Behind a doorway in the side of a play excavator's tower lie the mains switch box and the hoses. The box is splash-proof to IP54 and stands 68 mm in from the wall's inner face. Please design what shuts it. Staff open it a few times a season; children must not be able to, so it has to need a tool.

The doorway is 220 x 220 mm, in a flat upright wall of 5 mm polyethylene. Round it sit four M6 rivet nuts on a 240 x 240 mm square, centred on the doorway. Their heads are 13 mm across and stand 1.5 mm proud of the wall. In the sun the plastic wall warms by 25 K and grows far more than metal does.

Expect rain, knocks from shoes, and hands along the edge. 40 a year.

A flat plate on four screws is enough for a door that opens a few times a season, and it needs a tool. It is laser-cut from 2 mm S235 and powder-coated; steel takes the knocks.

At 260 x 260 mm it laps the doorway by 20 mm all round, which sheds most of the rain. It rests on the rivet nuts' heads, 1.5 mm off the wall, so some water that runs down the wall gets in behind its top edge. That water drips just inside the wall, clear of the switch box, which is splash-proof in any case. The screws stand in the middle of that lap, 10 mm from each edge, so the door hides the rivet nuts' heads.

The screw holes are 7 mm for M6. Along the square's diagonal the wall grows about 339 x 0.00015 x 25 = 1.3 mm. Half a millimetre of play round each screw takes up 1.0 of that, and the soft wall gives the rest.

The corners have a radius of 10 mm and the rims are broken by 0.3 mm on both faces, because hands meet them.

CAD program (CadQuery, mm):

```python
"""Service door."""

import cadquery as cq

THIN = 2
EDGE_BREAK = 0.3  # brushed on the large blanks that a hand meets
DOOR_SIZE = (260, 260)
DOOR_LAP = 20  # over the edge of a doorway; the screws stand in the middle of it
DOOR_HOLE = 7

size = DOOR_SIZE

plate = (
    cq.Workplane("XY")
    .box(*size, THIN, centered=(True, True, False))
    .edges("|Z")
    .fillet(DOOR_LAP / 2)
    # The outline of a flat piece, on both its faces.
    .faces("|Z")
    .edges()
    .chamfer(EDGE_BREAK)
    .faces(">Z")
    .workplane(origin=(0, 0, THIN))
    .rect(size[0] - DOOR_LAP, size[1] - DOOR_LAP, forConstruction=True)
    .vertices()
    .hole(DOOR_HOLE)
)

result = plate
```
